This is the small control door on the sloping end of an indoor vehicle. It carries three push buttons and opens upward to reach a hand wheel behind it.

Measure on the slope, from the middle of its foot. The opening is 336 mm wide and starts 9 mm up. Two hinges have their pins 124 mm up, 145 mm either side of the middle. Each hinge flap takes two M3 screws, 28 mm apart and 112 mm up. The frame holds a 12 mm magnet, 35 mm left of the middle and 16 mm up, which must keep the door shut. The side plates are 387 mm apart.

The buttons are 16 mm panel types at 30 mm pitch, in a row 49 mm up, centred 118 mm to the left. People open the door by hand, with a knob on an M5 screw. One per vehicle, 100 a year.

The magnet settles the material: the door has to be steel. A flat sheet of DC01, 1.9 mm thick, is stiff enough for pressing buttons and weighs about 0.6 kg. It is laser-cut and powder-coated, with no folds.

The sheet is 352 mm wide and runs from 3 to 123 mm up the slope. It overlaps the opening by 8 mm at each side and 6 mm at the foot, so it rests on the frame and covers the magnet. The upper edge ends 1 mm below the hinge pins.

At 1.9 mm the sheet is too thin for good M3 threads, so four 4.2 mm holes take clinch nuts for the hinge flaps. The buttons get 16.2 mm holes. The knob's 5.5 mm hole is in the middle, 15 mm up: far from the hinges, where the least force opens the door.

The model, in FreeCAD:

```python
"""Rear door."""

import FreeCAD as App
import Part
from FreeCAD import Vector

T2 = 1.9
CLEAR = {3: 3.4, 4: 4.5, 5: 5.5, 6: 6.6, 8: 9, 10: 11}  # clearance holes, ISO 273
CLINCH = {3: (4.2, 6.3, 1.5), 4: (5.4, 7.9, 2), 5: (6.4, 8.7, 2), 6: (8.7, 11, 4)}  # self-clinching nuts: hole, body, height
DOOR_HALF = 176
DOOR_FOOT = 3
HINGE_X, HINGE_S, KNOB_S = 145, 124, 15
LAMP_X, LAMP_ROWS, LAMP_PITCH = -118, (74, 49, 24), 30
SIDES = (-1, 1)


def grid(w, h, x=0, y=0):
    return [(x + i * w / 2, y + j * h / 2) for i in SIDES for j in SIDES]


def drill(shape, d, points):
    """Through holes, square to the plane."""
    return shape.cut([Part.makeCylinder(d / 2, T2 + 2, Vector(x, y, -1)) for x, y in points])


def pad(w, h, r, z0, z1, at=(0, 0)):
    box = Part.makeBox(w, h, z1 - z0, Vector(at[0] - w / 2, at[1] - h / 2, z0))
    corners = [e for e in box.Edges if e.BoundBox.ZLength > (z1 - z0) / 2]
    return box.makeFillet(r, corners)


HINGE_SCREWS = grid(28, 24)  # every other one is the fixed leaf's
rows = LAMP_ROWS[1:2]

p = pad(2 * DOOR_HALF, HINGE_S - 1 - DOOR_FOOT, 3, 0, T2, (0, (HINGE_S - 1 + DOOR_FOOT) / 2))
p = drill(p, CLEAR[5], [(0, KNOB_S)])
p = drill(p, CLINCH[3][0], [(s * HINGE_X + x, HINGE_S + y) for s in SIDES for x, y in HINGE_SCREWS[::2]])
p = drill(p, 16.2, [(LAMP_X + k * LAMP_PITCH, s) for s in rows for k in (-1, 0, 1)])  # 16 mm devices, IEC 60947-5-1

result = p
Part.show(result)
```
